Design the piece that joins a soft nose pad to the shield of a pair of sport sunglasses. It goes in and out by hand, from below, and must not rattle. Datum: centre of the shield's front at its lower edge; y to the wearer, z up.

The shield is 1.5 mm thick with a front radius of 96 mm. Its nose notch is an inverted V: 16.0 mm off centre at z 4, sides 28 degrees off upright, flat top at z 29.7 with 3.2 mm corners. At z 4 a 1 mm shoulder juts inward on each side, sloping up and outward at 36 degrees.

The pad has a metal plate 0.8 mm thick, its front face at y 8.2. Two thread-forming screws, 1.4 x 4 mm, hold it at z 27.5 and 30.3. Rubber round the plate starts at y 7.1 and leaves an upright slot 3.3 mm wide.

Bending the pad puts about 100 N·mm on the joint. Sweat, -20 to 55 °C. Yearly need: 50,000.

An inverted V with a groove round its outside takes the shield's edge, and its two legs are the snap. I mould it in copolyester, which is springy enough and hardly swells in sweat. The tool opens fore and aft, and one slide from above forms the groove, together with two small sockets.

To pass the shoulders each leg flexes 1.3 mm. With a 2.5 mm band and 24 mm of leg the strain is 1.5 x 2.5 x 1.3 / 24² = 0.85%, which the resin stands. The feet are cut to the slope of the shoulders and drawn 0.3 mm wide, so they stay sprung. The groove is 1.6 mm wide; three crush ribs in it take up the 0.1 mm of play.

At the back an oblong neck, 3.2 mm wide, stands out to y 8.2 through the slot in the rubber, so the screws clamp metal on plastic. They bite 3.2 mm deep. At 2.8 mm pitch, 100 N·mm puts 36 N on each.

The part in CadQuery (millimetres):

```python
"""Nose carrier."""

import math
import cadquery as cq

DRAFT = 1
GROOVE_PLAY = 0.1  # by which a groove is wider than the lens
NIP, CRUSH_R = 0.04, 0.6  # by which a crush rib pinches the lens; radius of a rib
REACH = 100  # length of a cut that goes right through
LENS_R, LENS_T = 96, 1.5  # smoke-tinted in the melt, and hard coated
LENS_BACK = LENS_R - LENS_T
SHOULDER_SLOPE = 36
NOTCH_TOP, NOTCH_R = 29.7, 3.2
BROW_EDGE = 0.4
PAD_SCREW = (1.4, 0.3, 4, 2, 0.8, 0.35)
PILOT = 0.85
NOSE_TOP, NOSE_FOOT, NOSE_HALF, NOSE_SLOPE, NOSE_R = 32.6, 4, 17.5, 28, 3.6
NOSE_BAND, NOSE_CROTCH, NOSE_GROOVE, NOSE_FLANGE = 2.5, 25.4, 1.3, 1.1
NOSE_BEND = 2.2  # radius of its crotch and back
NOSE_SIDE = [(6.1, 24), (6.8, 6.5), (4.3, 3.5)]  # y, z of its back
NOSE_SPREAD = 0.3  # its legs are springs, drawn so far into the lens at their feet
NOSE_RIBS = [(0, 31.7), (8, 11.5), (-8, 11.5)]  # angle and top of the crush ribs in its groove
SOCKET_AT, SOCKET_L, SOCKET_W = (7.4, 4.9), 2.2, 1
NECK_W = 3.2
NECK_Z, SCREW_PITCH, NECK_HOLE = 28.9, 2.8, 5.5  # two screws, one above the other, keep the pad from turning
SINK_AT, SINK_D = (3.1, 26.9), 1.6  # coring beside the neck
CORE_Y = 8.2


def tan(angle):
    return math.tan(math.radians(angle))


def polar(radius, angle):
    """A point in plan, by its radius and angle about the lens's axis."""
    return radius * math.sin(math.radians(angle)), LENS_R - radius * math.cos(math.radians(angle))


def across(y):
    """The plane at y, with x to the right and z up; its normal points forward."""
    return cq.Workplane("XZ", origin=(0, y, 0))


def shell(front, back):
    """All that lies between two radii about the lens's axis."""
    return cq.Workplane("XY", origin=(0, LENS_R, -1)).circle(front).circle(back).extrude(REACH)


def leg_x(half, slope, z, inset=0):
    """Where a leg of the nose passes height z."""
    return half - (z - NOSE_FOOT) * tan(slope) - inset / math.cos(math.radians(slope))


def notch():
    """The floor of the carrier's groove, which spreads wider toward the feet."""
    slope = math.degrees(math.atan(tan(NOSE_SLOPE) + NOSE_SPREAD / (NOTCH_TOP - NOSE_FOOT)))
    foot = -2
    low, high = (leg_x(NOSE_HALF + NOSE_SPREAD, slope, z, NOSE_GROOVE) for z in (foot, NOTCH_TOP))
    return (
        cq.Sketch()
        .polygon([(-low, foot), (low, foot), (high, NOTCH_TOP), (-high, NOTCH_TOP), (-low, foot)])
        .vertices(">Y")
        .fillet(NOTCH_R)
        .reset()
    )


def foot_corner(inset):
    """Where a side of a leg meets the lens's shoulder."""
    root = leg_x(NOSE_HALF, NOSE_SLOPE, NOSE_FOOT, NOSE_GROOVE)
    run = (leg_x(NOSE_HALF, NOSE_SLOPE, NOSE_FOOT, inset) - root) / (1 + tan(SHOULDER_SLOPE) * tan(NOSE_SLOPE))
    return root + run, NOSE_FOOT + run * tan(SHOULDER_SLOPE)


def nose_front():
    """An inverted V with a round top, whose feet stand on the lens's shoulders."""
    right = [
        (leg_x(NOSE_HALF, NOSE_SLOPE, NOSE_CROTCH, NOSE_BAND), NOSE_CROTCH),
        foot_corner(NOSE_BAND),
        foot_corner(0),
        (leg_x(NOSE_HALF, NOSE_SLOPE, NOSE_TOP), NOSE_TOP),
    ]
    left = [(-x, z) for x, z in reversed(right)]
    return (
        cq.Sketch()
        .polygon(right + left + right[:1])
        .vertices(">>Y[-2]")
        .fillet(NOSE_BEND)
        .reset()
        .vertices(">Y")
        .fillet(NOSE_R)
        .reset()
    )


def nose_side():
    """The nose from the side, with a bent back."""
    start = (-NECK_W, NOSE_TOP + 1)
    return (
        cq.Sketch()
        .polygon([start, (NOSE_SIDE[0][0], NOSE_TOP + 1), *NOSE_SIDE, (-NECK_W, NOSE_SIDE[-1][1]), start])
        .vertices("not(<Y or >Y)")
        .fillet(NOSE_BEND)
        .reset()
    )


def lens_rib(angle, top, press):
    """An upright rib that presses on the lens's back, with a lead-in on top."""
    return (
        cq.Workplane("XY")
        .center(*polar(LENS_BACK + press - CRUSH_R, angle))
        .circle(CRUSH_R)
        .extrude(top)
        .faces(">Z")
        .chamfer(CRUSH_R / 2)
    )


def carrier_groove():
    """The groove for the lens and the two sockets, all open upward."""
    groove = shell(LENS_R, LENS_BACK - GROOVE_PLAY)
    for angle, top in NOSE_RIBS:
        groove = groove.cut(lens_rib(angle, top, NIP))
    sockets = (
        cq.Workplane("XY")
        .pushPoints([SOCKET_AT, (-SOCKET_AT[0], SOCKET_AT[1])])
        .rect(SOCKET_L, SOCKET_W)
        .extrude(REACH / 2)
    )
    floor = cq.Workplane("XZ").placeSketch(notch()).extrude(REACH, both=True)
    return groove.union(sockets).cut(floor)


def make_nose_carrier():
    carrier = (
        across(LENS_T)
        .placeSketch(nose_front())
        .extrude(NECK_W * 2, both=True, taper=DRAFT)
        .intersect(cq.Workplane("YZ").placeSketch(nose_side()).extrude(REACH, both=True))
        .intersect(shell(LENS_R + NOSE_FLANGE, LENS_R - 2 * CORE_Y))
    )
    edges = [
        carrier.edges(cq.selectors.NearestToPointSelector((0, y, z))).val()
        for y in (-NOSE_FLANGE, NOSE_SIDE[0][0])
        for z in (NOSE_TOP, NOSE_CROTCH)
    ]
    carrier = carrier.newObject(edges).fillet(BROW_EDGE).cut(carrier_groove())

    coring = (
        across(NOSE_SIDE[0][0])
        .pushPoints([SINK_AT, (-SINK_AT[0], SINK_AT[1])])
        .circle(SINK_D / 2)
        .extrude(2 * SINK_D)
    )
    neck = across(CORE_Y).center(0, NECK_Z).slot2D(SCREW_PITCH + NECK_W, NECK_W, 90).extrude(NECK_W)
    pad_screw_holes = (
        across(CORE_Y)
        .pushPoints([(0, NECK_Z + way * SCREW_PITCH / 2) for way in (-1, 1)])
        .circle(PILOT * PAD_SCREW[0] / 2)
        .extrude(NECK_HOLE)
    )
    return carrier.cut(coring).union(neck).cut(pad_screw_holes)


result = make_nose_carrier()
```
